A robot's wrist gimbal turns on two pivot pins, and each pin needs a carrier that reaches it from a ring to one side. The ring is 11 mm thick and its near face is 18 mm from the pivot's axis; its rim has a channel 17 mm wide and 3 mm deep, with two M3 threads 23.5 mm from the axis and 4.3 mm either side of the middle. A motor lies 0.5 mm below the channel's floor, a fixed strap sweeps past 4.5 mm above it, the pin has a 6.03 mm shank to be pressed in, and it brings up to 500 N across its axis, 7.5 mm above the floor. Yearly need: 600.

Between motor and strap there are 5 mm, so the carrier is a flat bar, 4 mm thick, with nothing standing proud. The two M3 screws are countersunk, because the strap passes over their heads when the gimbal swings.

The load acts 18 mm beyond the ring and tries to turn the bar in its plane. Two screws 8.6 mm apart would work loose under that, so the channel's cheeks take it: the bar is 16.96 mm wide, with 0.04 mm of play. At the ring's edge the bending stress is 500 x 18 / 193 = 47 MPa.

The pin also twists the bar and is pressed into only 4 mm of metal. I mill it from 7075, which holds a press fit better than softer grades, and ream the hole to 6.00 mm for 0.03 mm of interference. The end round the pin is a half circle, which leaves 5.5 mm of wall.

CAD program (CadQuery, mm):

```python
"""Gimbal bar. The pivot's axis is the y axis. The channel's floor is at y = -29, up from it is toward -y, and the ring lies toward -x."""

import cadquery as cq

FINE_LEAD_IN = 0.3
CLEARANCE = 3.4  # M3
HEAD = 6.72  # M3, ISO10642
PIVOT_BEARING_BORE = 6
SMALL_PROUD = 1
SMALL_RING_R = 29
BAR_T = 4
BAR_W = 17
BAR_PLAY = 0.04
J7_FACE, J7_RING_T = -19, 11
J7_FRONT = J7_FACE + SMALL_PROUD

BAR_SCREWS = [(J7_FRONT - J7_RING_T / 2, z) for z in (-4.3, 4.3)]

bar_r = (BAR_W - BAR_PLAY) / 2
bar_end = J7_FRONT - J7_RING_T

bar = (
    cq.Workplane("XZ", origin=(0, -SMALL_RING_R, 0))
    .moveTo(bar_end, -bar_r)
    .lineTo(0, -bar_r)
    .threePointArc((bar_r, 0), (0, bar_r))
    .lineTo(bar_end, bar_r)
    .close()
    .extrude(BAR_T)
)

# The pivot's bore, with its lead-in
bar = (
    bar.faces("<Y")
    .workplane(origin=(0, 0, 0))
    .cskHole(PIVOT_BEARING_BORE, PIVOT_BEARING_BORE + 2 * FINE_LEAD_IN, 90)
)

# Clearance holes for the screws, with their countersinks
bar = (
    bar.faces("<Y")
    .workplane(origin=(0, 0, 0))
    .pushPoints(BAR_SCREWS)
    .cskHole(CLEARANCE, HEAD, 90)
)

result = bar
```
